A 20 mm welding cable runs along the outside of a robot arm, held by bought band clamps. Under each clamp goes a small part that keeps passing cables and sleeves from catching on the clamp's screw heads.

Datum: the point on the mounting face below the cable's centreline, x across the cable, y along it.
- The clamp's band is 23 mm across, centred on x = 0.
- Its flat tab, 1.5 mm thick and 16 mm wide along y, reaches to x = 37 mm and lies on this part.
- Two M5 cap screws at x = 19 and 31 mm, y = 0, go through both. Their heads are 8.5 mm across and 5 mm high.
- The shortest screws are 8 mm long and need at least 4 mm of thread below this part.
- Guard the heads from the −y side, and leave them open to a hex key from above.
- Weld spatter and shop air
- We need 25,000 a year.

A flat foot under the tab and one upright lip do the job, so this is a plain angle. At 25,000 a year it is stamped from DC01 strip in one run of holes, notch, bend and cut-off, then powder coated against rust.

The sheet is 2 mm thick. With the 1.5 mm tab, an 8 mm screw keeps 4.5 mm of thread. The foot starts at x = 12 mm, just clear of the band's edge at 11.5 mm, and ends at 40 mm, past the end of the tab. Two 5.5 mm holes take the screws.

The lip stands on the −y side and is 18 mm high. The heads end at 2 + 1.5 + 5 = 8.5 mm, so it overtops them by up to 9.5 mm. Its inner face is at y = −13 mm, which leaves 8.75 mm to the heads and 5 mm to the tab. The inside bend radius is 2 mm, one sheet thickness.

A passing sleeve can catch on a square corner, so the lip's two upper corners are rounded to a 5 mm radius. The notching punch does this, and the lip's edges are deburred before coating. Beside the heads the lip is still over 17.4 mm high, and overtops them by at least 8.9 mm.

The part in CadQuery (millimetres):

```python
"""Clamp bracket. An angle whose lip guards the clamp's screws."""

import cadquery as cq

CLEARANCE = {2.5: 2.9, 3: 3.4, 4: 4.5, 5: 5.5, 6: 6.6, 8: 9, 10: 11, 16: 18}

CLAMP_SHEET = 2
CLAMP_HOLES = [(19, 0), (31, 0)]
CLAMP_ANGLE = (12, 40, -15, 11, 18)  # its bracket: from and to in x and in y, height of the lip
LIP_CORNER = 5  # radius of the lip's upper corners, so that no sleeve catches on them; deburr the lip's edges before coating

t, (x0, x1, y0, y1, lip) = CLAMP_SHEET, CLAMP_ANGLE

part = (
    cq.Workplane("YZ", origin=(x0, 0, 0))
    .moveTo(y0 + 2 * t, 0)
    .lineTo(y1, 0)
    .lineTo(y1, t)
    .lineTo(y0 + 2 * t, t)
    .tangentArcPoint((y0 + t, 2 * t), relative=False)
    .lineTo(y0 + t, lip)
    .lineTo(y0, lip)
    .lineTo(y0, 2 * t)
    .tangentArcPoint((y0 + 2 * t, 0), relative=False)
    .close()
    .extrude(x1 - x0)
)
part = part.faces(">Z").edges("|Y").fillet(LIP_CORNER)

holes = cq.Workplane("XY").pushPoints(CLAMP_HOLES).circle(CLEARANCE[5] / 2).extrude(t)

result = part.cut(holes)
```
